Lower side wall of a 2.5 kg tabletop robot, between floor plate and domed cover. Millimetres: x across, y rearward, z up from the table under the neck.

- Floor plate: top at z=6; an oval ±76.5 wide, y −105 to 71.5, with a tail ±46.3 wide to y=119.3.
- Cover: six 7.2 mm bosses end at z=27, on (±57,−62), (±56,33) and (±38,93). M3 screws reach them through the plate.
- Cover's edge: ±73 wide, y −98 to 65 at z=42.8, dipping to 16.3 across x ±34 in front; z=32.3 on its rear box, ±49 wide, to y=122.
- Nut-held power socket, M8, in the rear wall at x=0, z=19; switch, M10, in the tail's +x wall at y=108.5, z=19, under the cover's 14 mm tongue.
- Infrared receiver, 6.6×5×7.6, looking forward from y=−106.5, base z=8.
- Cooling air through both flanks.
- Lifting load 25 N.
- Footprint within 180×260.
- 200 yearly; one moving side piece at most.

The skirt has to close the base, carry the cover and let air in, with a plain tool. I mould it in ABS as a ring with a 2.4 mm wall, open below.

Six tubes, 21 mm long, stand between plate and cover bosses, so the cover's own screws clamp the skirt too. Shared out, the 25 N lift is about 4 N a screw. Thin ribs tie the tubes to the wall, and an inward flange closes the gap under the cover's edge.

Each flank has fourteen vents, 2.3 mm wide. They run up over the shoulder, so they open along the mould's own direction and need no side piece. The receiver's notch is open upward for the same reason.

Socket and switch holes lie across that direction, in two different walls. Coring them would take two side pieces, so they are drilled afterwards, 8.2 and 10.2 mm. The wall steps in round the switch to give its nut a full seat.

The model, in CadQuery:

```python
"""Skirt."""

import math
import cadquery as cq

ALL = (-200, 200)
WALL = 2.4
PLAY = 0.3
RIB = 1.2
BOSS_D = 7.2
DRAFT = 0.6
SHUT_DRAFT = 3
LAP_ROWS = [(-3, 77.5, -106.5, 73, 3.9), (9, 76.5, -105, 71.5, 3.7), (21, 75.5, -103, 70, 3.5), (33, 74.5, -100.5, 68, 3.3),
            (45, 73, -97, 64.5, 3.1), (56, 70.5, -91.5, 60, 3), (66, 67, -83, 54.5, 2.9), (74.5, 62, -72.5, 48.5, 2.8),
            (81, 55.5, -60.5, 42, 2.8), (86, 47.5, -48, 36, 2.8), (89, 39.5, -37.5, 30.5, 2.8), (90.5, 31, -28, 24, 2.8)]
SKIRT_Z, SKIRT_TOP, SKIRT_PROUD = 2, 42.5, 3
SKIRT_NOTCH = (34, 16, 54)  # half width and height of the low front, half width at its shoulders
BOX_HALF, BOX_REAR, BOX_TOP, BOX_SEAM, BOX_R, BOX_TAPER = 49, 122, 63, 32, 6, 1
VENTS = [(-35, 27), (-27, 22), (-19, 18), (-11, 15), (-3, 13.5), (5, 13), (13, 13), (21, 13), (29, 13)]  # y, lower end
VENT_W, VENT_FAN_AT, VENT_FAN = 2.3, (25, 19), [22 + 7.5 * k for k in range(5)]  # five more fan out round each rear corner: its centre, their angles
IR_Z, IR_Y, IR_SIZE = 8, -106.5, (6.6, 5, 7.6)
SWITCH_AT, SWITCH_TONGUE = (108.5, 19), 14
SWITCH_SUNK, SWITCH_SEAT, SWITCH_HOLE = 2.1, 12.6, 10.2  # the skirt's wall steps in behind the tongue, and the nut grips it all round
PLATE_Z, PLATE_T = 3, 3
PLATE_TOP, POST_Z = PLATE_Z + PLATE_T, 27  # the skirt's tubes meet the lap's bosses at POST_Z
LAP_POSTS, BOX_POSTS = [(s * x, y) for x, y in ((57, -62), (56, 33)) for s in (1, -1)], [(38, 93), (-38, 93)]
JACK_AT, JACK_HOLE = (0, 19), 8.2
CLEAR_M3 = 3.4


def rise(run, angle):
    return run * math.tan(math.radians(angle))


def about(middle, width):
    return middle - width / 2, middle + width / 2


def polar(r, angle):
    return r * math.cos(math.radians(angle)), r * math.sin(math.radians(angle))


def block(xs, ys, zs):
    size = [max(v) - min(v) for v in (xs, ys, zs)]
    return cq.Workplane("XY").box(*size, centered=False).translate((min(xs), min(ys), min(zs)))


def cones(points, d, tip, root, draft=DRAFT):
    """Moulded bosses, or cored holes: d at the tip, growing toward the root."""
    height = abs(root - tip)
    cone = cq.Solid.makeCone(d / 2, d / 2 + rise(height, draft), height, cq.Vector(0, 0, tip), cq.Vector(0, 0, root - tip))
    return cq.Workplane("XY").pushPoints(points).eachpoint(lambda loc: cone.moved(loc), True)


def rib(xs, ys, tip, root, draft=DRAFT):
    """A moulded rib, or pocket: xs by ys at the tip, growing toward the root."""
    height = abs(root - tip)
    size = [max(w) - min(w) + 2 * rise(height, draft) for w in (xs, ys)]
    foot = cq.Plane(origin=(sum(xs) / 2, sum(ys) / 2, root), xDir=(1, 0, 0), normal=(0, 0, math.copysign(1, tip - root)))
    return cq.Workplane(foot).rect(*size).extrude(height, taper=draft)


def lap_outline(half, y0, y1, n, count=32):
    """Points round a full oval, from the middle of the rear."""
    points = []
    for k in range(count):
        c, s = polar(1, 90 + 360 * k / count)
        r = (abs(c) ** n + abs(s) ** n) ** (-1 / n)
        points.append((half * r * c, (y0 + y1) / 2 + (y1 - y0) / 2 * r * s))
    return points


def lap_body(inset=0):
    sections = []
    for k, (z, half, y0, y1, n) in enumerate(LAP_ROWS):
        below, above = LAP_ROWS[max(k - 1, 0)], LAP_ROWS[min(k + 1, len(LAP_ROWS) - 1)]
        lean = math.atan2(above[2] - below[2] + below[1] - above[1], 2 * (above[0] - below[0]))
        step = inset * math.cos(lean)
        height = z - inset * math.sin(lean)
        points = [cq.Vector(x, y, height) for x, y in lap_outline(half - step, y0 + step, y1 - step, n)]
        oval = cq.Edge.makeSpline(points, periodic=True, parameters=list(range(len(points) + 1)))
        sections.append(cq.Wire.assembleEdges([oval]))
    return cq.Workplane(obj=cq.Solid.makeLoft(sections))


def box_body(inset=0):
    at_top = inset + rise(BOX_TOP - inset - BOX_SEAM, BOX_TAPER)
    box = rib((at_top - BOX_HALF, BOX_HALF - at_top), (30, BOX_REAR - at_top), BOX_TOP - inset, -5, draft=BOX_TAPER)
    return box.edges().filter(lambda e: e.Center().z > 0 and e.Center().y > 40).fillet(BOX_R - inset)


def above_skirt(drop=0):
    """All that lies above the skirt's upper edge."""
    low_half, low, high_half = SKIRT_NOTCH
    right = [(low_half + drop / 2, low - drop), (high_half + drop / 2, SKIRT_TOP - drop), (150, SKIRT_TOP - drop), (150, 150)]
    outline = right + [(-x, z) for x, z in right[::-1]]
    notch = (
        cq.Sketch()
        .polygon(outline + outline[:1])
        .vertices(cq.selectors.BoxSelector((-90, 0, -1), (90, 100, 1)))
        .fillet(9)
    )
    above = cq.Workplane("XZ").placeSketch(notch).extrude(-ALL[0])
    return above.union(block((-150, 150), (0, ALL[1]), (SKIRT_TOP - drop, 150)))


def box_gap():
    """Where the lap's rear box passes the skirt's high wall."""
    return rib((-BOX_HALF - PLAY, BOX_HALF + PLAY), (40, 160), BOX_SEAM, 100, draft=1)


def vent_bars():
    """What opens the vents in the skirt's flanks: they run up over its shoulder."""
    ray = rib((35, 65), about(0, VENT_W), VENTS[-1][1], SKIRT_TOP + 2)
    bars = cq.Workplane("XY")
    for y, low in VENTS:
        bars = bars.union(rib((-90, 90), about(y, VENT_W), low, SKIRT_TOP + 2))
    for angle in VENT_FAN:
        for s in (1, -1):
            turned = ray.rotate((0, 0, 0), (0, 0, 1), 90 - s * (90 - angle))
            bars = bars.union(turned.translate((s * VENT_FAN_AT[0], VENT_FAN_AT[1], 0)))
    return bars.cut(lap_body(WALL - SKIRT_PROUD + 0.1))


def infrared_notch():
    return rib(about(0, IR_SIZE[0] + 0.4), (IR_Y - 6, IR_Y + 9), IR_Z, 25, draft=SHUT_DRAFT)


def switch_recess():
    """The power switch's seat, open upward for the lap's tongue."""
    y, z = SWITCH_AT
    recess = rib((SWITCH_X - rise(2, BOX_TAPER), BOX_HALF + 5), about(y, SWITCH_TONGUE + 2 * PLAY), z + 2, BOX_SEAM + 2, draft=BOX_TAPER)
    out, up = polar(1, BOX_TAPER)
    r = SWITCH_SEAT / 2
    seat = (
        cq.Workplane(cq.Plane(origin=(SWITCH_X, y, z), xDir=(0, 1, 0), normal=(out, 0, up)))
        .moveTo(-r, 4)
        .lineTo(-r, 0)
        .threePointArc((0, -r), (r, 0))
        .lineTo(r, 4)
        .close()
        .extrude(5)
    )
    return recess.union(seat)


def boss_pockets():
    """Room for the lap's bosses beside the skirt's ribs."""
    return cones(LAP_POSTS + BOX_POSTS, BOSS_D + 1.4, POST_Z - 0.5, SKIRT_TOP, draft=SHUT_DRAFT)


def on_rim(edge):
    """The skirt's outer upper edge."""
    box = edge.BoundingBox()
    return edge.geomType() != "LINE" and box.zmin > SKIRT_NOTCH[1] - 1 and box.ylen > 0.01


def skirt_moulding():
    """A ring, open below: its tubes carry the lap, and its inward flange closes the gap to it."""
    room = lap_body(WALL - SKIRT_PROUD).cut(above_skirt(WALL))
    tail = box_body().cut(block(ALL, ALL, (BOX_SEAM, 100)))
    ribs = cq.Workplane("XY")  # they carry the tubes for the screws from the base plate to the lap
    for x, y in LAP_POSTS:
        ribs = ribs.union(rib((x, 1.5 * x), about(y, RIB), PLATE_TOP + 0.5, SKIRT_TOP - 0.5))
    ribs = ribs.intersect(lap_body(-1.5))

    skirt = lap_body(-SKIRT_PROUD).cut(above_skirt())
    skirt = skirt.edges().filter(on_rim).fillet(1.8)
    skirt = skirt.cut(box_gap()).union(tail).cut(block(ALL, ALL, (-10, SKIRT_Z)))
    for hollow in (room, lap_body(SKIRT_PROUD), box_body(WALL), vent_bars()):
        skirt = skirt.cut(hollow)
    under = SWITCH_SEAT / 2 + WALL
    skirt = skirt.union(
        rib((SWITCH_X - WALL + rise(under, BOX_TAPER), BOX_HALF - WALL / 2), about(SWITCH_AT[0], 2 * under), SWITCH_AT[1] - under, BOX_SEAM, draft=BOX_TAPER)
    )
    skirt = skirt.cut(switch_recess())
    skirt = skirt.union(block(about(0, IR_SIZE[0]), (IR_Y, IR_Y + IR_SIZE[1]), (IR_Z - 2, IR_Z)))  # the receiver's shelf
    skirt = skirt.cut(infrared_notch()).union(ribs)
    for x, y in BOX_POSTS:
        skirt = skirt.union(rib((x, math.copysign(BOX_HALF - 1.2, x)), about(y, RIB), PLATE_TOP + 0.5, BOX_SEAM - 0.5))
    return (
        skirt.cut(boss_pockets())
        .union(cones(LAP_POSTS + BOX_POSTS, BOSS_D, PLATE_TOP, POST_Z))
        .cut(cones(LAP_POSTS + BOX_POSTS, CLEAR_M3, POST_Z, PLATE_TOP))
    )


SWITCH_X = BOX_HALF + rise(BOX_SEAM - SWITCH_AT[1], BOX_TAPER) - SWITCH_SUNK

# drilled for the power socket
jack_hole = cq.Workplane("XZ", origin=(0, BOX_REAR + 5, 0)).moveTo(*JACK_AT).circle(JACK_HOLE / 2).extrude(10)
switch_hole = (
    cq.Workplane("YZ", origin=(SWITCH_X - WALL - 1, 0, 0))
    .moveTo(*SWITCH_AT)
    .circle(SWITCH_HOLE / 2)
    .extrude(BOX_HALF - (SWITCH_X - WALL - 1))
)

result = skirt_moulding().cut(jack_hole).cut(switch_hole)
```
